A wiper shaft needs a bearing support that also joins the module's tube frame to the vehicle body. Heights are from the support's lower bearing face, along the shaft's axis.

- Two bushes, 15 mm outside and 16 mm long, carry the 12 mm shaft. An O-ring of 1.8 mm cord sits outside the upper one.
- End faces 68 mm apart, for a 24 mm washer below and an 18 mm shim above.
- Frame tube, 17 mm bore: its axis crosses the shaft's at height 20.75 and falls 27.4° going outwards. Its mouth is 22 mm from the crossing. It grips over 29 mm and is dented 1.7 mm inwards at four places, 17 mm from the mouth.
- Rubber mounting ring: 3.5 mm groove, 27.8 mm across its bottom, with 37 mm lips 4 mm thick. Its centre is 56 mm from the shaft at height 33, 206.5° anticlockwise from the tube seen from above, in a plane rising 20° outwards.
- Load: 1,118 N, nearly along the tube, at height 4.
- Wet, salty; 50,000 a year. Castings may only be drilled or reamed.

One A380 die casting combines the barrel, the tube stub and the mounting arm, with only the bore reamed.

The barrel is 23 mm across at the parting and tapers 1° both ways. Its bore is cored undersize and reamed to 15 mm, with 0.5 mm lead-ins for the bushes and the O-ring.

The stub is 16.7 mm across, with a round nose that guides it into the tube and four pockets that receive the dents. Six blind core holes, 7 mm apart, thin the metal. The ribs between them back the dents, and since the holes do not go through, they let no water into the tube.

The ribbed arm ends in a 50 mm eye with a 3.5 mm web and a 27 mm hole, which squeezes the rubber by 0.8 mm. The eye is dished on both sides to surround the lips. Its flanks slope 23°, so the 20° tilt still leaves 3° of draft and the eye needs no slide.

The model, in FreeCAD:

```python
"""Left housing. The origin lies on the shaft's axis at the die's parting, 17.8 mm above the lower bearing face; z points up."""

import FreeCAD as App
import Part
from FreeCAD import Vector
from math import hypot, radians, sin, sqrt, tan

CRANK_T = 6
CRANK_Z = 1.5
CRANK_JOGGLE_STEP = 6.5  # a step in a plate
BALL_HEIGHT = 9.5
SOCKET_FRONT_T = 2
ROD_T = 2.5
SHORT_ROD_RISE = 13
SHAFT_COLLAR_T = 2.5
THRUST_T = 2.5
WAVE_GAP = 0.5
BORE_D = 15
BORE_STOCK = 0.3
BORE_LEAD_IN = 0.5
BASE_HEIGHT = SHAFT_COLLAR_T + WAVE_GAP + THRUST_T
TUBE_D = 20
TUBE_WALL = 1.5
TUBE_Y = -42
TUBE_Z = -12
LEFT_BEND_X = -125
DENT_AT = 17
DENT_LENGTH = 11
DENT_R = 3.5
DENT_DEPTH = 1.9
STUB_LENGTH = 29
STUB_PLAY = 0.3
CRIMP_GRIP = 0.06
STUB_R = (TUBE_D - STUB_PLAY) / 2 - TUBE_WALL
CORE_D, CORE_START, CORE_PITCH, CORE_PAST, CORE_DRAFT = 3.2, 14, 7, 3.5, 2.5
BARREL_D, BARREL_DRAFT, BLEND_R, GATE_W, GATE_T = 23, 1, 2, 6, 2.4
ARM_FLAT, ARM_ROOT_HALF, ARM_RIB, EYE_TILT, EYE_DRAFT, EYE_WEB, EYE_RIM = 14, 10.5, 3, 20, 23, 3.5, 8
GROMMET_GROOVE = 5
BALL_PITCH = BALL_HEIGHT + ROD_T / 2 + SOCKET_FRONT_T
CRANK_FACE = CRANK_Z + CRANK_T + CRANK_JOGGLE_STEP
LONG_ROD_Z = CRANK_FACE + BALL_HEIGHT
SHORT_ROD_Z = LONG_ROD_Z + BALL_PITCH - SHORT_ROD_RISE
AT = (-224, -58.5)
LEVER_FACE = SHORT_ROD_Z - BALL_HEIGHT
BARREL, STUB_Z, TUBE_END = 68, 40, 22
EYE_ANGLE, EYE_REACH, EYE_D, GROMMET_D = 216, 56, 50, 37

X, Y, Z = Vector(1, 0, 0), Vector(0, 1, 0), Vector(0, 0, 1)


def plane(origin, x_dir, normal):
    return App.Placement(origin, App.Rotation(x_dir, normal.cross(x_dir), normal, "ZXY"))


def placed(shape, place):
    shape = shape.copy()
    shape.Placement = place * shape.Placement
    return shape


def rounded(corners):
    """A closed wire from corners (point, radius)."""
    bends = []
    for i, (corner, radius) in enumerate(corners):
        if not radius:
            bends.append([corner])
            continue
        before = (corners[i - 1][0] - corner).normalize()
        after = (corners[(i + 1) % len(corners)][0] - corner).normalize()
        half = before.getAngle(after) / 2
        middle = corner + (before + after).normalize() * (radius / sin(half) - radius)
        bends.append([corner + before * (radius / tan(half)), middle, corner + after * (radius / tan(half))])
    edges = []
    for i, bend in enumerate(bends):
        edges.append(Part.LineSegment(bends[i - 1][-1], bend[0]).toShape())
        if len(bend) == 3:
            edges.append(Part.Arc(*bend).toShape())
    return Part.Wire(edges)


def turned(corners):
    """A solid about z from corners (r, z, radius)."""
    profile = rounded([(Vector(r, 0, z), radius) for r, z, radius in corners])
    return Part.Face(profile).revolve(Vector(0, 0, 0), Z, 360)


def capsule(length, radius):
    end, mid = length / 2, radius * sqrt(0.5)
    bottom, top = Vector(0, 0, -end - radius), Vector(0, 0, end + radius)
    low, high = Vector(radius, 0, -end), Vector(radius, 0, end)
    profile = Part.Wire(
        [
            Part.Arc(bottom, Vector(mid, 0, -end - mid), low).toShape(),
            Part.LineSegment(low, high).toShape(),
            Part.Arc(high, Vector(mid, 0, end + mid), top).toShape(),
            Part.LineSegment(top, bottom).toShape(),
        ]
    )
    return Part.Face(profile).revolve(Vector(0, 0, 0), Z, 360)


def stub_plane():
    """On the shaft's axis at the stub: z runs into the tube, x lies square to the shaft."""
    root, corner = Vector(*AT, STUB_Z), Vector(LEFT_BEND_X, TUBE_Y, TUBE_Z)
    way = corner - root
    return plane(root, way.cross(Z), way)


def dents(radius):
    """The four crimping punches round one end of the tube."""
    punch = capsule(DENT_LENGTH, radius)
    sunk = App.Placement(Vector(TUBE_D / 2 - DENT_DEPTH + DENT_R, 0, TUBE_END + DENT_AT), App.Rotation())
    return [placed(punch, stub_plane() * App.Placement(Vector(), App.Rotation(Z, angle)) * sunk) for angle in (45, 135, 225, 315)]


def parting_height():
    """Where the stub's sides leave the barrel, the barrel is widest and the die parts."""
    way = stub_plane().Rotation.multVec(Z)
    return STUB_Z + sqrt(BARREL_D**2 - TUBE_D**2) / 2 * way.z / hypot(way.x, way.y)


def housing_place():
    """A housing's own axes: on the shaft at the parting, x along the mounting arm."""
    return App.Placement(Vector(*AT, parting_height()), App.Rotation(Z, EYE_ANGLE))


def core_plane():
    """In the housing's own axes: x along the stub, z square to the stub and the shaft, the way the cores go in."""
    stub = stub_plane()
    return housing_place().inverse() * plane(stub.Base, stub.Rotation.multVec(Z), stub.Rotation.multVec(X) * -1)


def stub_cores():
    """A row of blind holes, where the load bends the stub least: the cross ribs between them back the dents, and no water passes."""
    core = turned([(0, -TUBE_D, 0), (CORE_D / 2 + (TUBE_D + CORE_PAST) * tan(radians(CORE_DRAFT)), -TUBE_D, 0), (CORE_D / 2, CORE_PAST, 1), (0, CORE_PAST, 0)])
    return [placed(core, core_plane() * App.Placement(Vector(run, 0, 0), App.Rotation())) for run in range(CORE_START, TUBE_END + STUB_LENGTH + 2, CORE_PITCH)]


def gate_plane():
    """Upright at the stub's nose, where the casting is thickest."""
    stub = core_plane()
    along = stub.Rotation.multVec(X)
    level = Vector(along.x, along.y, 0).normalize()
    return plane(stub.Base + along * (TUBE_END + STUB_LENGTH) + level * STUB_R, stub.Rotation.multVec(Z), level)


bored = True

base = LEVER_FACE + BASE_HEIGHT - parting_height()
top = base + BARREL
lean, eye_lean = tan(radians(BARREL_DRAFT)), tan(radians(EYE_DRAFT))
own = housing_place().inverse()
stub, tip = own * stub_plane(), TUBE_END + STUB_LENGTH
eye_place = App.Placement(Vector(EYE_REACH, 0, (EYE_REACH - ARM_FLAT) * tan(radians(EYE_TILT))), App.Rotation(Y, -EYE_TILT))
eye_r, seat_r, cup_r = EYE_D / 2, GROMMET_D / 2 - GROMMET_GROOVE, GROMMET_D / 2 + 0.2

housing = turned([(0, base, 0), (BARREL_D / 2 + base * lean, base, 0.5), (BARREL_D / 2, 0, 0), (BARREL_D / 2 - top * lean, top, 0.8), (0, top, 0)])

# The round-nosed stub plugs the tube; it has four pockets for the dents, and is cored from one side
plug = turned([(0, 0, 0), (TUBE_D / 2, 0, 0), (TUBE_D / 2, TUBE_END - 8, 20), (STUB_R, TUBE_END, 0), (STUB_R, tip + STUB_R, STUB_R - 0.05), (0, tip + STUB_R, 0)])
housing = housing.fuse(placed(plug, stub * App.Placement(Vector(), App.Rotation(Z, 90))))
# The curves where the stub meets the barrel are the only edges that are neither lines nor circles
housing = housing.makeFillet(BLEND_R, [edge for edge in housing.Edges if isinstance(edge.Curve, Part.BSplineCurve)])
for pocket in dents(DENT_R + TUBE_WALL - CRIMP_GRIP / 2):
    housing = housing.cut(placed(pocket, own))
for core in stub_cores():
    housing = housing.cut(core)

# Ribbed mounting arm
sections = []
for x in (0, ARM_FLAT, EYE_REACH):
    share = x / EYE_REACH
    half, rib = ARM_ROOT_HALF + (0.7 * eye_r - ARM_ROOT_HALF) * share, 6 - 3 * share
    quarter = [(half - 0.5, rib, 0.5), (half - ARM_RIB, rib, 0.5), (half - ARM_RIB - 0.5, EYE_WEB / 2, 0.5)]
    upper = [(half, 0, 0), *quarter, *[(-y, z, r) for y, z, r in quarter[::-1]]]
    rise = max(x - ARM_FLAT, 0) * tan(radians(EYE_TILT))
    sections.append(rounded([(Vector(x, y, z + rise), r) for y, z, r in upper + [(-y, -z, r) for y, z, r in upper]]))
housing = housing.fuse(Part.makeLoft(sections, True, True))

# Mounting eye, dished on both sides for its grommet
rim_r = eye_r - EYE_RIM / 2 * eye_lean
eye = turned([(0, -EYE_RIM / 2, 0), (rim_r, -EYE_RIM / 2, 1), (eye_r, 0, 0), (rim_r, EYE_RIM / 2, 1), (0, EYE_RIM / 2, 0)])
# The eye's seam is turned into a rib of the arm, so that the rim stays whole
housing = housing.fuse(placed(eye, eye_place * App.Placement(Vector(), App.Rotation(Z, 146))))
dish = [(seat_r + EYE_WEB / 2 * eye_lean, EYE_WEB / 2, 0), (cup_r, EYE_WEB / 2, 0.8), (cup_r + (EYE_RIM - EYE_WEB / 2) * eye_lean, EYE_RIM, 0), (0, EYE_RIM, 0)]
dishes = turned([(r, -z, k) for r, z, k in dish[::-1]] + [(seat_r, 0, 0)] + dish)
housing = housing.cut(placed(dishes, eye_place))

# The land that is left where the gate is trimmed off
housing = housing.fuse(placed(Part.makeBox(GATE_W, GATE_T, 2, Vector(-GATE_W / 2, -GATE_T / 2, -2)), gate_plane()))

# Cored bore, with a lead-in at each end for the bushes and the O-ring
mouth_r, cored_r = BORE_D / 2 + BORE_LEAD_IN, BORE_D / 2 - BORE_STOCK
lead = (mouth_r - cored_r) / tan(radians(30))
bore = turned([(0, base, 0), (mouth_r, base, 0), (cored_r, base + lead, 0), (cored_r - 3 * BORE_STOCK, 0, 0), (cored_r, top - lead, 0), (mouth_r, top, 0), (0, top, 0)])
housing = housing.cut(bore)
if bored:
    housing = housing.cut(Part.makeCylinder(BORE_D / 2, 2 * BARREL, Vector(0, 0, -BARREL)))

result = housing
Part.show(result)
```
